A robot's body has a glowing belt at waist height, and this part is the lens along one side. Each robot has a left and a right groove, mirror images of each other, so we need 6,000 lenses a year.

Datum: body centre at the belt's middle height, x to the side, y to the rear; mm. The body there is a rounded square reaching 178 to the side, 177 ahead and 182 behind. The groove is 6 deep at its middle height; the body flares downward, so it is about 7 deep at the lower edge and 5.5 at the upper. It starts at x 160 on the front corner, where the door gap ends, runs round the side and finishes at the rear seam, x 0. It is 27.8 high at the seam and widens evenly to 31.0 at the side.

An LED strip 10 high and 2 thick is stuck along the groove's floor. The light should look even, without bright dots. People brush past it, and it is wiped daily.

One mould should serve both sides. The lens is therefore symmetrical about its middle height: turned over, the right one becomes the left one.

Opal polycarbonate spreads the light and stands knocks. The lens curves round two corners, so it is moulded, and drawn sideways along x. The groove's widening then works as draft: the lens grows from 27.2 mm high at the rear seam to 30.5 mm at the side, with 0.3 mm of play above and below.

At middle height it fills the 6 mm groove and stands 0.8 mm proud. Its face is upright and the body flares, so its lower edge lies about 0.2 mm below the body and its upper edge stands about 1.2 mm out. A channel in its back makes room for the LED strip. The face in front of the channel is 2.2 mm thick, and 2.6 mm of air lies between it and the strip, which helps to blur the dots. But dots merge only when the LEDs are about as close together as they are far from the lens, here 3 mm. A common strip with 60 or 120 LEDs a metre has them 17 or 8 mm apart and would show dots, so the strip's designer is asked for a COB type, with its chips at most 3 mm apart under one continuous coating. The channel narrows toward the side, from 25 to about 22 mm, so that the core comes out. The lips above and below it rest on the groove's floor and take the glue. They are 1.1 mm thick at the seam but 4.3 mm along the side, twice the face, and if solid they would leave sink marks in the lit front. So each lip has a slot about 1.8 mm wide and 4.6 mm deep in its back, from the front end to the middle of the rear corner. It leaves two walls of about 1.2 mm, or down to 0.9 mm at the corners, which still take the glue; the core forms it. Farther round the rear corner, where the core cannot reach as deep, the lips are still up to 4 mm thick, and some sinking may stay.

The part in build123d (millimetres):

```python
"""Side belt, the right one. Here z counts from the floor, and the brief's datum lies at z = 701."""

import functools
import math
from build123d import *

GAP = 2  # round the door
KEEL = 0.9
FIT = 0.3
BODY_ROWS = {
    400: (225, 225, 225, 0.97), 450: (218, 213, 218, 0.86), 500: (209, 194, 209, 0.62), 550: (200, 186, 201, 0.46),
    600: (191, 182, 194, 0.33), 650: (183, 179, 187, 0.23), 700: (178, 177, 182, 0.17), 750: (178, 177, 182, 0.15),
    800: (180, 178, 183, 0.14), 850: (182, 179, 185, 0.12), 900: (184, 180, 187, 0.1), 950: (186, 181, 189, 0.08),
    1000: (184, 179, 187, 0.08)}
WAIST = BODY_ROWS[700]
BELT_Z, BELT_H, BELT_DEEP = 701, 31, 6
DOOR_X = 158
CUT = Mode.SUBTRACT


def tan(degrees):
    return math.tan(math.radians(degrees))


def front(y):
    """The upright plane at y, seen from the front: it takes (x, z) and faces -y."""
    return Plane.XZ.offset(-y)


def side(x):
    """The upright plane at x: it takes (y, z) and faces +x."""
    return Plane.YZ.offset(x)


def shape(points, radius=0, grow=0):
    """A polygon as a sketch, grown all round and with round corners."""
    corners = [Vector(p) for p in points]
    if sum(a.cross(b).Z for a, b in zip(corners, corners[1:] + corners[:1])) < 0:
        corners.reverse()
    normals = [(b - a).normalized().cross(Vector(0, 0, 1)) for a, b in zip(corners, corners[1:] + corners[:1])]
    with BuildSketch() as sketch:
        Polygon(*[p + (normals[k - 1] + normals[k]) * (grow / (1 + normals[k - 1].dot(normals[k]))) for k, p in enumerate(corners)], align=None)
        if radius:
            fillet(sketch.vertices(), radius)
    return sketch.sketch


def oblong(width, height, radius=0, *at):
    with BuildSketch() as sketch:
        with Locations(*(at or [(0, 0)])):
            RectangleRounded(width, height, radius) if radius else Rectangle(width, height)
    return sketch.sketch


def pad(plane, sketch, depth, mode=Mode.ADD, **more):
    """Extrudes a sketch from a plane, in the piece that is being built."""
    return extrude(plane * sketch, amount=depth, mode=mode, **more)


def prism(plane, sketch, depth, taper=0):
    face = (plane * sketch).face()
    return Solid.extrude_taper(face, face.normal_at() * depth, taper) if taper else Solid.extrude(face, face.normal_at() * depth)


def hoop(section, z, inset=0, slope=0, keel=0):
    """The smooth outline of a section at height z, set in by inset. keel: the draft on each side of a seam down the back."""
    half, ahead, behind, roundness = section

    def at(turn):
        s, c = math.sin(turn), math.cos(turn)
        r = roundness + (1 - roundness) * (s ** 10 + c ** 10) ** -0.1
        x = -half * r * s
        return Vector(x, behind * r * c + tan(keel) * max(0, 60 - abs(x)) ** 2 / 120 if c > 0 else ahead * r * c)

    turns = [(k + (0 if keel else 8)) * math.pi / 32 for k in range(64)]
    points = [at(t) + Vector(0, 0, inset).cross((at(t + 0.001) - at(t - 0.001)).normalized()) for t in turns]
    points = [Vector(p.X, p.Y, z + p.Y * tan(slope)) for p in points]
    return Wire([Edge.make_spline(points + points[:1] if keel else points, periodic=not keel, parameters=list(range(65)))])


def stack(*hoops):
    """A solid with straight flanks through hoops of (section, z, inset, slope, keel)."""
    return Solid.make_loft([hoop(*h) for h in hoops], ruled=True)


@functools.cache
def waist(inset):
    return stack((WAIST, BELT_Z - 70, inset, 0, KEEL), (WAIST, BELT_Z + 70, inset, 0, KEEL))


def belt_band(grow=0, widening=2):
    """The belt's height round the right shell; it widens toward the side, which is its draft."""
    low = BELT_H / 2 - 1.6 + grow
    return prism(front(240), shape([(-2, BELT_Z - low), (220, BELT_Z - low - widening), (220, BELT_Z + low + widening), (-2, BELT_Z + low)]), 480)


with BuildPart() as belt:
    add(waist(-0.8) & belt_band(-FIT))
    add(waist(BELT_DEEP), mode=CUT)
    add(waist(1.4) & belt_band(-FIT - 1.1, -2), mode=CUT)  # room for the lamp strip
    add([prism(side(150), oblong(330, 2.2, 0, (-5, BELT_Z + z)), 40, 0.5) & waist(1.4) for z in (-13.05, 13.05)], mode=CUT)  # slots along the lips' middles, against sink marks
    pad(front(-120), oblong(2 * (DOOR_X + GAP), 60, 0, (0, BELT_Z)), 120, CUT)
    split(bisect_by=side(0.2))

result = belt.part
```
